Air cylinders are shipped with open ports. This plug keeps dirt out until the fitter pulls it and screws in the air line. It holds no pressure.

- Port: Rc 1/8 thread in a flat aluminium face. The crests are 8.57 mm across at the mouth and taper 1:16; the mouth is chamfered to 10.2 mm; the thread is 7.9 mm deep.
- Push in by thumb, without turning; stay in during transport; leave no shavings in the thread.
- Stand no more than 2 mm above the face.
- 6,000 a year, thrown away after use.

LDPE is cheap, and soft enough to give way to the thread's crests without shedding chips. At 6,000 a year a small injection mould is justified.

The shank is 8.5 mm across at the top, just under the crests, and tapers by 1.5 degrees a side, which both leads it in and frees it from the mould. Eight ribs, 0.8 mm wide, do the gripping. For their first 2.5 mm they measure 8.97 mm across, 0.4 mm more than the crests at the mouth, and then slope down into the shank, which they meet 1 mm short of the tip. Narrow ribs yield under a thumb where a full collar of that size would be stiff.

The flange is 11.2 mm across, so it covers the chamfered mouth by 0.5 mm all round, and only 0.9 mm thick. The plug is hollow from above, which keeps its wall near 0.9 mm and lets the shank flex. A 1 mm floor closes it.

CAD program (OpenSCAD, mm):

```openscad
// Port plug. z = 0 is the flange's underside, and the shank points to -z.

$fn = 96;
eps = 0.01;

edge = 0.3;  // at the tip, the ribs' outline is this much narrower than the shank, across
port_minor = 8.57;

plug_flange_d = 11.2;
plug_flange_t = 0.9;
plug_hollow_d = 6.7;
plug_edge_r = 0.2;

plug_d = 8.5;
plug_l = 5.5;
plug_floor_t = 1;
plug_root_r = 0.4;
plug_draft = 1.5;

plug_ribs = 8;
plug_rib_w = 0.8;
plug_rib_l = 2.5;
plug_rib_d = port_minor + 0.4;

taper = 2 * tan(plug_draft);
hollow_depth = plug_flange_t + plug_l - plug_floor_t;
tip_d = plug_d - taper * plug_l;

// The arc of radius r that rounds corner b, on the way from a to c.
function fillet(a, b, c, r) =
    let (
        u = (a - b) / norm(a - b),
        v = (c - b) / norm(c - b),
        half = acos(u * v) / 2,
        centre = b + (u + v) / norm(u + v) * r / sin(half),
        first = b + u * r / tan(half) - centre,
        start = atan2(first[1], first[0]),
        sweep = sign(cross(v, u)) * (180 - 2 * half),
        steps = ceil($fn / 4)
    )
    [for (i = [0:steps])
        centre + r * [cos(start + sweep * i / steps), sin(start + sweep * i / steps)]];

// A turned solid from [diameter, z, corner radius] corners.
module turned(corners) {
    n = len(corners);
    p = [for (c = corners) [c[0] / 2, c[1]]];
    rotate_extrude()
        polygon([for (i = [0:n - 1])
            each corners[i][2] == 0
                ? [p[i]]
                : fillet(p[(i + n - 1) % n], p[i], p[(i + 1) % n], corners[i][2])]);
}

module shell() {
    turned([
        [0, -plug_l, 0],
        [tip_d, -plug_l, 0],
        [plug_d, 0, plug_root_r],
        [plug_flange_d, 0, 0],
        [plug_flange_d, plug_flange_t, plug_edge_r],
        [plug_hollow_d, plug_flange_t, plug_edge_r],
        [plug_hollow_d - taper * hollow_depth, plug_floor_t - plug_l, plug_root_r],
        [0, plug_floor_t - plug_l, 0]
    ]);
}

module rib_crests() {
    turned([
        [0, -plug_l, 0],
        [tip_d - edge, -plug_l, 0],
        [plug_rib_d, -plug_rib_l, 0],
        [plug_rib_d, eps, 0],
        [0, eps, 0]
    ]);
}

// The ribs start inside the shank's wall, clear of the hollow.
module ribs() {
    intersection() {
        rib_crests();
        for (i = [0:plug_ribs - 1])
            rotate([0, 0, i * 360 / plug_ribs])
                translate([plug_hollow_d / 2, -plug_rib_w / 2, -plug_l - eps])
                    cube([plug_rib_d / 2, plug_rib_w, plug_l + 3 * eps]);
    }
}

union() {
    shell();
    ribs();
}
```
